This shaft carries the motor's rotor in a robot joint and turns the input of its strain wave gear, at up to 2,000 rpm. Distances are from the reducer's rear face, positive toward the motor.

- A cable tube 10 mm across runs right through it and must not touch.
- Gear input: bore 14, from -6.7, where it narrows to 10.7, to -1.7, with a driving flat 6.5 mm off the axis. It thrusts along the shaft with about 44 N.
- A lip seal for 15 mm runs at -1.2 to 1.8.
- Bearings, bore 15 and 5 wide, start at 3.5 and 25. The front one's seat ends at 8.5.
- Rotor: bore 26, from 10 to 22.
- Brake hub: bore 14 with the same flat, 32 to 42. A magnet ring, bore 14, follows to 46.
- A circuit board lies at 47.5.
- Peak torque at the gear input is about 0.5 N m.

The yearly need is 7,500.

The tube fixes the inside and the bearings fix the outside. An 11 mm bore leaves 0.5 mm round the tube and a 2 mm wall under the bearings. At the flats the wall is only 1 mm, so I use C45 steel; 0.5 N m is still very little for it.

The order of fitting sets the steps. A 28 mm collar stands in front of the rotor, and the diameters fall from it toward both ends, so every part slides on from its own side. The rotor and the bearings stop on shoulders, the gear's input on the shaft's front end and the magnet ring on the brake hub. The hub itself has no square stop: the 0.5 mm step at 32 is all chamfer, which leads the rear bearing on, and the hub could slide about 0.3 mm too far. So I have it bonded on with a gauge that holds its rear face 3.5 mm inside the shaft's end. The rotor's seat is 25.96 mm for bonding.

The shaft is turned from bar. Plain C45 is too soft for the lip seal, which wants a track of at least 45 HRC and would wear a groove in bar that is well under 30. So I have the front journal induction-hardened to 45 to 55 HRC from -1.2 to 1.8, 0.5 to 1 mm deep, before it is ground. At least 1 mm of the 2 mm wall stays soft and tough beneath. Then the 15.01 mm journals and the 14.03 mm gear seat are ground in one setting, so that bearings, seal and gear run true together. The gear's input is a press fit, which holds it against the thrust, while the flat takes the torque. The brake's end is 13.96 mm, a sliding fit with its own flat. The shaft ends 2 mm short of the board.

The model, in OpenSCAD:

```openscad
// Large rotor shaft. z runs toward the motor, and the reducer's rear face lies at z = 26.

$fn = 96;
eps = 0.01;

LEAD_IN = 0.3;
gear = 26;
rotor_bore = 26;
brake = 10;
FRONT_BEARING_Z = 3.5;
ROTOR_Z = 10;
REAR_BEARING_Z = 25;
BACK_Z = 31.5;
ROTOR_L = 12;
CAM_END = 1.7;
BEARING_D = 15;
BEARING_W = 5;
JOURNAL_D = BEARING_D + 0.01;  // m5, ground
HUB_D = 14;
HUB_L = 5;
HUB_FLAT = 6.5;
SHAFT_BORE = 11;
CAM_SEAT_D = HUB_D + 0.03;  // p6, ground with the journals; the wave generator is pressed on with retaining compound
SHAFT_GAP = 2;
SPACER_L = 6;
back = gear + BACK_Z;
board = back + brake + SPACER_L;

// Radii of the turned steps
cam_seat = CAM_SEAT_D / 2;
journal = JOURNAL_D / 2;
shoulder = 17 / 2;
flange = (rotor_bore + 2) / 2;
rotor = (rotor_bore - 0.04) / 2;
hub = (HUB_D - 0.04) / 2;
bore = SHAFT_BORE / 2;

// Ends of the turned steps
start = gear - CAM_END - HUB_L;
cam_seat_end = gear - CAM_END;
front_journal_end = gear + FRONT_BEARING_Z + BEARING_W;
front_shoulder_end = gear + ROTOR_Z - 1;
flange_end = gear + ROTOR_Z;
rotor_end = gear + ROTOR_Z + ROTOR_L;
rear_shoulder_end = gear + REAR_BEARING_Z;
rear_journal_end = gear + REAR_BEARING_Z + BEARING_W + 2;
end = board - SHAFT_GAP;

// The (r, z) outline, with a lead-in on each outer corner
module rotor_shaft_profile() {
    polygon([
        // wave generator's seat
        [cam_seat - LEAD_IN, start],
        [cam_seat, start + LEAD_IN],
        [cam_seat, cam_seat_end],
        // front journal
        [journal, cam_seat_end + journal - cam_seat],
        [journal, front_journal_end],
        // front shoulder
        [shoulder - LEAD_IN, front_journal_end],
        [shoulder, front_journal_end + LEAD_IN],
        [shoulder, front_shoulder_end],
        // rotor's flange
        [flange - LEAD_IN, front_shoulder_end],
        [flange, front_shoulder_end + LEAD_IN],
        [flange, flange_end - LEAD_IN],
        [flange - LEAD_IN, flange_end],
        // rotor's seat
        [rotor, flange_end],
        [rotor, rotor_end - LEAD_IN],
        [rotor - LEAD_IN, rotor_end],
        // rear shoulder
        [shoulder, rotor_end],
        [shoulder, rear_shoulder_end - LEAD_IN],
        [shoulder - LEAD_IN, rear_shoulder_end],
        // rear journal
        [journal, rear_shoulder_end],
        [journal, rear_journal_end - (journal - hub)],
        // brake disc's hub
        [hub, rear_journal_end],
        [hub, end - LEAD_IN],
        [hub - LEAD_IN, end],
        // bore
        [bore + LEAD_IN, end],
        [bore, end - LEAD_IN],
        [bore, start + LEAD_IN],
        [bore + LEAD_IN, start]
    ]);
}

module hub_flat(length, play = 0) {
    translate([-3, HUB_FLAT - play, 0])
        cube([6, 1, length]);
}

// The flats that drive wave generator and brake disc: from the shoulder to the shaft's end.
module shaft_flats(play = 0) {
    translate([0, 0, cam_seat_end])
        mirror([0, 0, 1])
            hub_flat(cam_seat_end - start + eps, play);
    translate([0, 0, rear_journal_end])
        hub_flat(end - rear_journal_end + eps, play);
}

// The lip seal's track, z = 24.8 to 27.8, is induction-hardened to 45 to 55 HRC, 0.5 to 1 deep, before the journals are ground
difference() {
    rotate_extrude()
        rotor_shaft_profile();
    shaft_flats(0.03);
}
```
